A screw jack's gear case needs a top cover that also holds down the upper thrust bearing. Heights are from the joint face.

- Housing: 88 mm H7 bore, 9 mm deep, then 84 mm; six M8 threads on a 106 mm circle; 122 mm outside. The joint must hold grease.
- Thrust bearing: 70 mm outside, seat 19.5 mm below the joint. It pushes up with 17.8 kN, or 51 kN stalled.
- Wheel hub: 49.9 mm journal turning up to 6 mm below the joint, at most 4 kN sideways.
- Ball nut: 48 mm across, turns with the hub, reaches 43 mm up. Its grease hole is 27 mm up and must be fed at any angle from an M6 nipple at the back.
- Screw: 24.9 mm, slides through a pressed-in bush, 32.06 × 12 mm, above the nut.
- The load's fitting stops on it 65 mm up, at worst with 67 kN.
- Yearly need: 600.

Everything that must be concentric opens downward: the spigot, the bearing seat, the 50 mm hub bore and the 32 mm bush seat. One chucking can then cut them all. A sand casting in iron suits this round, stepped shape, and iron serves as the running surface for the hub's journal.

The spigot is 87.96 mm, a close fit in the housing, with a groove for an 84 × 2 O-ring. Below it an 80 mm skirt reaches down round the bearing. The bearing's recess is 70.4 mm, so its washer can settle on the balls.

The 50 mm bore continues to 46 mm, 3 mm above the nut. A ring channel, 55 mm across and 6 mm wide, sits level with the nut's grease hole and so feeds it at any angle. A 2 mm lip at the top stops the bush. The 13 mm flange shares the pull among six screws, about 3 kN each.

CAD program (build123d, mm):

```python
"""Cap."""

from build123d import *

CHAMFER = 0.8
M8_CLEAR = 9
M6, M6_PITCH, M6_DRILL = 6, 1, 5
WORM_Z = 52
THRUST_OD = 70
THRUST_W = 14
SHIM_T = 0.5  # DIN 988, between the thrust bearing and its seat; chosen at assembly for the wheel's height and a light preload
CORD_GROOVE_W = 2.65
CORD_GROOVE_D = 84.8
CORD_Z = -4
FEED_Z = 33
NIPPLE_L = 5.5  # thread of the grease nipple DIN 71412 A M6, at the cap's back
SHOULDER_Z = 14
HUB_TOP = 42
TOP_BORE = 50
ROOT_R = 3
TOP = 100
REGISTER_D = 88
WASHER_ROOM_D = THRUST_OD + 0.4  # the seat washers centre themselves on the balls
FLANGE_D, FLANGE_T, BOSS_D, BOSS_H, STEP_D, CAP_H = 124, 13, 77, 52, 45, 65
CAP_SCREWS = 6
CAP_PCD = 106
SPIGOT_D, SPIGOT_L, SKIRT_D, SKIRT_L = REGISTER_D - 0.04, 8, 80, 23
ROOM_H, LIP, PASS_D = 46, 2, 27
CHANNEL_D, CHANNEL_W = 55, 6  # ring channel from the nipple to the nut's grease hole
CHANNEL_Z = WORM_Z + HUB_TOP + FEED_Z - TOP
CAP_SEAT = WORM_Z + SHOULDER_Z + THRUST_W + SHIM_T - TOP
BUSH_OD = 32
DOWN = (Align.CENTER, Align.CENTER, Align.MAX)
NIPPLE = Plane((0, BOSS_D / 2, CHANNEL_Z), (1, 0, 0), (0, 1, 0))

with BuildPart() as cap:
    with BuildSketch(Plane.XZ) as section:
        Polygon((WASHER_ROOM_D / 2, -SKIRT_L), (SKIRT_D / 2, -SKIRT_L), (SKIRT_D / 2, -SPIGOT_L), (SPIGOT_D / 2, -SPIGOT_L),
                (SPIGOT_D / 2, 0), (FLANGE_D / 2, 0), (FLANGE_D / 2, FLANGE_T), (BOSS_D / 2, FLANGE_T), (BOSS_D / 2, BOSS_H),
                (STEP_D / 2, BOSS_H), (STEP_D / 2, CAP_H), (PASS_D / 2, CAP_H), (PASS_D / 2, CAP_H - LIP),
                (BUSH_OD / 2, CAP_H - LIP), (BUSH_OD / 2, ROOM_H), (TOP_BORE / 2, ROOM_H), (TOP_BORE / 2, CAP_SEAT),
                (WASHER_ROOM_D / 2, CAP_SEAT), align=None)

        def corners(*places):
            return [section.vertices().sort_by_distance((d / 2, z))[0] for d, z in places]

        fillet(corners((BOSS_D, FLANGE_T)), ROOT_R)
        chamfer(corners((SPIGOT_D, -SPIGOT_L), (FLANGE_D, 0), (FLANGE_D, FLANGE_T), (BOSS_D, BOSS_H), (STEP_D, CAP_H),
                        (WASHER_ROOM_D, -SKIRT_L), (TOP_BORE, CAP_SEAT), (BUSH_OD, ROOM_H)), CHAMFER)
        with Locations((SPIGOT_D / 2, CORD_Z)):
            Rectangle(SPIGOT_D - CORD_GROOVE_D, CORD_GROOVE_W, mode=Mode.SUBTRACT)
        with Locations((TOP_BORE / 2, CHANNEL_Z)):
            Rectangle(CHANNEL_D - TOP_BORE, CHANNEL_W, mode=Mode.SUBTRACT)
    revolve(axis=Axis.Z)
    with PolarLocations(CAP_PCD / 2, CAP_SCREWS):
        Hole(M8_CLEAR / 2)
    with Locations(NIPPLE):
        Cylinder(M6 / 2, NIPPLE_L + 2 * M6_PITCH, align=DOWN, mode=Mode.SUBTRACT)
        Cylinder(M6_DRILL / 2, (BOSS_D - TOP_BORE) / 2, align=DOWN, mode=Mode.SUBTRACT)

result = cap.part
```
